An exoskeleton's hip unit hangs on a waist belt through this part, which must let the belt keep its angle on the pelvis while the trunk bends. The belt's webbing is 38 mm wide and 1.2 mm thick; from its centreline, the hip unit's 8 mm pivot stud lies 48 mm down, its shoulder about 7 mm outside the webbing and its axis tilted 5° from square to the belt, with a head 15 mm across and 1.5 mm thick on the belt side. Each mount carries about 110 N, doubled in brisk lifting, next to a sweating wearer; the need is 400 a year, with no money for moulds.

The tilted pivot makes this awkward to cut from sheet, so I print it in PA12, which also stands sweat and needs no mould.

The upper part is a plate 60 × 54 mm and 6 mm thick. The webbing rises through one slot, crosses the plate and goes back through the other. The slots are 8 × 40 mm, 38 mm apart between centres, so the belt holds the mount at two places and stops it from twisting.

Below, the plate tapers to a 13 mm radius round the pivot. If the whole 220 N pulls sideways along the belt, the lever at the plate's lower edge is about 21 mm. That is under 5 N m in a neck 38 mm wide there, or some 3 MPa. If it pulls straight out from the hip, the same moment bends the neck across its 6 mm thickness: about 20 MPa. The slots' lower ends get more, with a lever of 29 mm and only 44 mm of width left between and beside the slots: 6.4 N m, or about 24 MPa. That is just over half of the 45 MPa or so that printed PA12 bears.

The 8.5 mm pivot bore follows the stud's 5° tilt, so the hip unit stays upright on the leaning belt. A 16 mm recess on the belt side, about 1 mm deep, takes most of the stud's head. The rest stands up to 1.3 mm out of the plate, about as far as the webbing beside it.

The part in OpenSCAD (millimetres):

```openscad
// Belt mount. The origin lies on the webbing's centreline, on the plate's belt side; y runs up the belt, z outward.

$fn = 96;
eps = 0.01;

HIP_X = 184;  // middle of the hip unit, on the hip axis
HIP_Z = 300;
PRINTED = 0.5;
SHAFT_ENDS = [-15.5, 15.5];
WEB = 1.2;
SLOT = 8;
WIDE = 38;
CLOTH = 0.5;  // nylon on the outside of the foam pads, and mesh toward the wearer
BELT_X = 151.5;
BELT_Z = 347;
BELT_LEAN = 5;
BELT_T = 6;
MOUNT_T = 6;
MOUNT_W = 60;
MOUNT_H = 54;
MOUNT_SLOT = 19;
MOUNT_R = 13;
MOUNT_BOSS = 15;
MOUNT_HUB = 6;
STUD_D = 8;
STUD_HEAD = 15;
THRUST_T = 1;
BELT_OUT = BELT_T / 2 + CLOTH;
BELT_LIFT = BELT_OUT + WEB / 2;

// The stud's seat, from the belt's centre: outward and up, then turned into the leaning plate's frame
stud_out = HIP_X + SHAFT_ENDS[0] - THRUST_T - BELT_X;
stud_up = HIP_Z - BELT_Z;
pivot_y = stud_up * cos(BELT_LEAN) - stud_out * sin(BELT_LEAN);
pivot_z = stud_out * cos(BELT_LEAN) + stud_up * sin(BELT_LEAN) - (BELT_LIFT + WEB / 2 + 0.05);

// A round length along z
module rod(d, start, end) {
    translate([0, 0, start])
        cylinder(d = d, h = end - start);
}

module rounded_rectangle(w, h, r) {
    offset(r = r)
        square([w - 2 * r, h - 2 * r], center = true);
}

module at_pivot() {
    translate([0, pivot_y, pivot_z])
        rotate([BELT_LEAN, 0, 0])
            children();
}

module plate() {
    linear_extrude(height = MOUNT_T)
        difference() {
            union() {
                translate([0, pivot_y])
                    circle(r = MOUNT_R);
                polygon([
                    [-MOUNT_SLOT, -MOUNT_H / 2],
                    [-MOUNT_R, pivot_y],
                    [MOUNT_R, pivot_y],
                    [MOUNT_SLOT, -MOUNT_H / 2]
                ]);
                rounded_rectangle(MOUNT_W, MOUNT_H, 5);
            }
            for (x = [-MOUNT_SLOT, MOUNT_SLOT])
                translate([x, 0])
                    rounded_rectangle(SLOT, WIDE + 2, 2);
        }
}

difference() {
    union() {
        plate();
        at_pivot()
            rod(MOUNT_BOSS, -MOUNT_HUB, -PRINTED / 2);
    }
    at_pivot() {
        rod(STUD_D + PRINTED, -MOUNT_HUB - eps, eps);
        rod(STUD_HEAD + 2 * PRINTED, -2 * MOUNT_HUB, -MOUNT_HUB);
    }
}
```
